- Holds together the lower ends of the two moving uprights in a forklift mast; 200 needed yearly.
- Datum: mast centre x = 0, floor z = 0, y toward the forks, mast lowered.
- Uprights: steel channels opening inward. The tips of their fork-side flanges are at x = ±247, and these flanges fill y = 538 to 553. They end at z = 40.
- The lowered carriage has plates at x = ±221 to ±241 that reach y = 530 up to z = 100, and lean toward the forks above that.
- The carriage's lower rollers run inside the uprights, with at most 0.6 mm to the back faces of these flanges at y = 538. They reach inward to x = ±244, past the flange tips, and their centres are at z = 85 when lowered.
- Sensor leads hang from y = 558 onward. One crosses back to y = 533 near the middle, at about z = 115.
- Rollers beside each upright twist its foot: allow 0.2 kN·m about the vertical at each end, in opposite senses.

The twist at the two feet bends the tie evenly along its length, so its thickness matters most.

At 15 mm it fills the same depth as the flanges, y = 538 to 553, and lies flush with them front and back. With a height of 50 its section modulus is 1.9 cm³, and 0.2 kN·m makes about 107 MPa. A 6 mm strip of the same height would see over 600 MPa and yield.

The tie is 494 long and fits between the flange tips, where it is welded. It stands from z = 40 to 90. That leaves 8 mm to the carriage plates behind it, and its top stays below the point where they lean toward the forks.

S355 matches the loaded uprights. The outline is a plain rectangle, laser-cut from plate, and the bevels on its ends are milled.

Plain square ends would not do for welding. The faces are flush, so no fillet can sit front or back, and a plain butt weld would not go through 15 mm. A bead left on the back would also foul the carriage rollers, which reach 3 mm past the flange tips with at most 0.6 mm to spare. So both ends have a 7 mm bevel at 45 degrees, front and back, which leaves a nose of 1 mm between them. They are welded right through from both sides, and the back is ground flush at y = 538, so that the full section carries the 107 MPa at the welds too.

The model, in OpenSCAD:

```openscad
/*
Inner tie, drawn lying flat.

x runs across the mast, y is the height over the floor, and z is the thickness, from the fork-side face (z = 0) to the back.
*/

$fn = 96;

CHANNEL_H = 45;
CHANNEL_T = 15;
CHANNEL_GAP = 6;
OUTER_X = 343;
INNER_X = OUTER_X - CHANNEL_H - CHANNEL_GAP;  // backs of the channels
MAST_Z0 = 40;
TIE_Z1 = 90;
WELD_BEVEL = 7;  // at 45 degrees, front and back; welded right through, the back ground flush

// The tie's section along x and z, bevelled at both ends
module section() {
    x = INNER_X - CHANNEL_H;
    polygon([
        [-x + WELD_BEVEL, 0],
        [x - WELD_BEVEL, 0],
        [x, WELD_BEVEL],
        [x, CHANNEL_T - WELD_BEVEL],
        [x - WELD_BEVEL, CHANNEL_T],
        [-x + WELD_BEVEL, CHANNEL_T],
        [-x, CHANNEL_T - WELD_BEVEL],
        [-x, WELD_BEVEL]
    ]);
}

module tie() {
    translate([0, TIE_Z1, 0])
        rotate([90, 0, 0])
            linear_extrude(TIE_Z1 - MAST_Z0)
                section();
}

tie();
```
